A small gear motor rolls an inspection camera through one pair of spur gears. Wanted: the gear on the motor's shaft. All heights are from the motor's mounting face.

- Driven gear: aluminium, module 1, 68 teeth, 20 degree pressure angle, teeth from 4 to 9.5 mm. The centres are 44 mm apart.
- Motor shaft: 4 mm, ending at 17 mm, with a flat from 8 mm up.
- The motor's mounting plate fills the space up to 3 mm. A housing wall stands at 18 mm.
- Torque: 0.6 N m in use, 1.03 N m at peak, both ways, at 12 rpm.
- Little play, since the picture shows it.
- It sits in dry gas with a little grease, and should come off the shaft for service.
- One per camera, 120 a year.

The centre distance fixes the tooth count: 2 x 44 − 68 = 20 teeth of module 1.

I hob it from brass C360, which turns and taps cleanly and runs well on an aluminium gear with little grease. At peak the teeth carry 1.03 / 0.010 = 103 N. Over 5.5 mm of shared width and a form factor of 0.32 that is 59 MPa, which brass bears.

The teeth run from 3.5 to 9.5 mm: 0.5 mm clear of the plate, and a little wider than the mating gear at its near side. They are thinned by 0.1 mm to leave some backlash.

Grip on the shaft needs the flat, which lies mostly above the teeth. A 13 mm hub therefore continues to 17 mm, with an M3 set screw at 13.2 mm. The hub is smaller than the 17.5 mm root circle, so the hob runs out over it freely.

CAD program (build123d, mm):

```python
"""Roll pinion. Along z from the motor's face."""

import math
from build123d import *

X, Y, Z = Vector(1, 0, 0), Vector(0, 1, 0), Vector(0, 0, 1)
SIDES = (-1, 1)
CUT = Mode.SUBTRACT
UP = (Align.CENTER, Align.CENTER, Align.MIN)
DOWN = (Align.CENTER, Align.CENTER, Align.MAX)
MODULE = 1
PINION_TEETH = 20
BACKLASH = 0.1


def at(point, way, across=None):
    """A place whose z points along way: out of the face, for a hole or a screw."""
    way = Vector(way).normalized()
    across = Vector(across) if across is not None else (X if abs(way.X) < 0.9 else Y)
    return Location(Plane(origin=point, z_dir=way, x_dir=across - way * across.dot(way)))


def rod(d, z0, z1, place=Location(), mode=Mode.ADD):
    with Locations(place * Pos(0, 0, min(z0, z1))):
        Cylinder(d / 2, abs(z1 - z0), align=UP, mode=mode)


def prism(sketch, plane, amount, mode=Mode.ADD):
    plane = Plane(plane) if isinstance(plane, Location) else plane
    extrude(plane * sketch, amount=abs(amount), dir=plane.z_dir * math.copysign(1, amount), mode=mode)


def bore(places, d, depth):
    with Locations(*places):
        Cylinder(d / 2, depth, align=DOWN, mode=CUT)


def gear_outline(teeth, module=MODULE, backlash=BACKLASH):
    """Involute teeth at 20 degrees, one centred on +x."""
    pitch_r, pressure = module * teeth / 2, math.radians(20)
    base, root, tip = pitch_r * math.cos(pressure), pitch_r - 1.25 * module, pitch_r + module
    involute = lambda r: math.tan(a := math.acos(min(base / r, 1))) - a
    half = lambda r: (math.pi * module / 2 - backlash) / (2 * pitch_r) + involute(pitch_r) - involute(r)
    polar = lambda r, a: Vector(r * math.cos(a), r * math.sin(a))
    radii, step, edges = [root + (tip - root) * k / 5 for k in range(6)], 2 * math.pi / teeth, []
    for k in range(teeth):
        rise, fall = ([polar(r, k * step + s * half(r)) for r in radii] for s in SIDES)
        edges += [Edge.make_spline(rise), Edge.make_three_point_arc(rise[-1], polar(tip, k * step), fall[-1]), Edge.make_spline(fall[::-1]),
                  Edge.make_three_point_arc(fall[0], polar(root, (k + 0.5) * step), polar(root, (k + 1) * step - half(root)))]
    return Face(Wire(edges))


PINION_SCREW = at((6.5, 0, 13.2), X)

with BuildPart() as p:
    prism(gear_outline(PINION_TEETH), Plane.XY.offset(3.5), 6)
    rod(13, 9.5, 17)
    bore([at((0, 0, 17), Z)], 4, 13.5)
    bore([PINION_SCREW], 3, 6.5)

result = p.part
```
